A sheet steel hood of about 3 kg covers the levelling gear of a navigation sensor on top of a driverless truck, and comes off when the sensor is set. Two feet inside the hood, one on each side, fasten it to a flat 6 mm plate below, using screws driven from underneath. Taking the hood's rear face as datum, the plate's 5.5 mm holes lie 28 and 126 mm forward, 135 mm either side of the middle. The hood's front and rear walls are 2 mm sheet; the front one is creased and runs back by 5.4° toward each side, about 159 mm ahead of the datum at the holes. 400 feet a year.

The hood weighs little, so the foot mainly has to give 2 mm walls a firm thread. It is a flat bar of 6 mm S235, 24 mm wide, that runs from the front wall to the rear one and is welded to both. Each foot so ties the two walls together at their lower edge and keeps the open hood in shape.

The front end is cut at 5.4° to meet the creased wall without a gap, which laser cutting gives at no extra cost. The foot is about 155 mm long.

Two M5 threads match the plate's holes. At 6 mm they are 1.2 diameters deep, enough for a cover, and an M5 × 12 screw through the 6 mm plate fills them. No nuts are needed inside the closed hood. Turned over, the same piece fits the other side.

CAD program (OpenSCAD, mm):

```openscad
// Hood foot. x runs to the rear, and the hood's rear face is at x = 208; y = 0 is the hood's middle, z = 0 the middle of the foot's thickness.

$fn = 96;
eps = 0.01;

CABINET_REAR = 208;
CABINET_HALF = 234;
LEG_FRONT = 58;
ARCH_T = 6;
HOOD_T = 2;
HOOD_APEX = 36;
HOOD_FOOT_Y = 135;
HOOD_FOOT_WIDE = 24;
HOOD_SCREW_X = [82, 180];

// All that lies behind a creased front, seen from above; back: measured from its face.
module crease(apex, corner, half, back = 0) {
    slope = (corner - apex) / half;
    tip = apex + back * norm([1, slope]);
    polygon([
        [400, 300],
        [tip + 300 * slope, 300],
        [tip, 0],
        [tip + 300 * slope, -300],
        [400, -300]
    ]);
}

module foot() {
    difference() {
        linear_extrude(ARCH_T, center = true)
            intersection() {
                translate([0, HOOD_FOOT_Y - HOOD_FOOT_WIDE / 2])
                    square([CABINET_REAR - HOOD_T, HOOD_FOOT_WIDE]);
                crease(HOOD_APEX, LEG_FRONT, CABINET_HALF, HOOD_T);
            }
        for (x = HOOD_SCREW_X)
            translate([x, HOOD_FOOT_Y, 0])
                cylinder(h = ARCH_T + 2 * eps, d = 5, center = true);
    }
}

foot();
```
